Design the bottom cover of a drone battery, fitted after the cells have been welded.

The datum is the centre of the case's lower rim. The case is 118.8 x 96.1 mm outside, with 6 mm corners and 1.2 mm walls. Inside, a cell holder lies from 1.1 to 6.1 mm above the rim. It has 6.4 mm holes at x = ±19.5 and y = ±28.05, whose distances may be out by 0.36 mm. Live metal strips, 0.3 mm thick, lie level with the rim. They leave gaps 7.5 mm wide, centred on x = ±19.5.

The cover must insulate the strips, find its own place on the case, and slide on a plastic tray each time the battery is changed. Below the rim there is 1.2 mm of height for it, down to the tray; soft foam over the pack takes up a few tenths more or less. The pack weighs 1.6 kg; the cells are fixed in their holder, so the cover only passes their weight to the tray. 60 a year.

A flat plate with pegs is enough. It has to insulate, so it is plastic, and 60 a year suit laser-sintered PA12, the pegs included.

The plate follows the case's outline and is 1.2 mm thick, which fills the height over the tray. It lies against the rim and the strips, where it is glued. A 0.4 mm chamfer round the lower edge keeps it from catching on the tray.

A flat plate would slide about on the rim while the glue sets, so four pegs stand in the holder's holes. They rise 3.8 mm above the rim and enter the holder by 2.7 mm. They are 5.6 mm across, which leaves 0.4 mm all round in the 6.4 mm holes, enough for the 0.36 mm of scatter. They also pass between the live strips with 0.95 mm on each side. Their tips are chamfered to find the holes, which can't be seen during fitting.

CAD program (build123d, mm):

```python
"""Battery base. Its underside is z = 0, so the case's rim lies at z = 1.2; the pegs point up."""

from build123d import *

LEAD_IN = 0.5
SERIES = 6
PARALLEL = 5
CELL_BORE = 18.7
GROUP_WALL = 0.8
HOLDER_H = 5
HOLDER_HOLE = 6.4
BASE_PEG_PLAY = 0.4  # round each peg of the base, so that all four enter the printed holder
CELL_STEP, GROUP_STEP = CELL_BORE, CELL_BORE + GROUP_WALL
CASE_WALL = 1.2
HOLDER_RIM = 1.3
CASE_CORNER = 6
CASE_W, CASE_L = (SERIES - 1) * GROUP_STEP + CELL_BORE + 2 * HOLDER_RIM, PARALLEL * CELL_STEP + 2 * HOLDER_RIM
UP = (Align.CENTER, Align.CENTER, Align.MIN)
QUADRANTS = ((-1, -1), (1, -1), (1, 1), (-1, 1))
BASE_PEGS = [(x * GROUP_STEP, y * 1.5 * CELL_STEP) for x, y in QUADRANTS]


def pad(width, length, height, corner=1):
    with BuildPart() as part:
        with BuildSketch():
            RectangleRounded(width, length, corner)
        extrude(amount=height)
    return part.part


with BuildPart() as base:
    add(pad(CASE_W, CASE_L, CASE_WALL, CASE_CORNER))
    chamfer(base.edges().group_by(Axis.Z)[0], 0.4)
    with Locations(*BASE_PEGS):
        Cylinder(HOLDER_HOLE / 2 - BASE_PEG_PLAY, HOLDER_H, align=UP)
    chamfer(base.edges().group_by(Axis.Z)[-1], LEAD_IN)

result = base.part
```
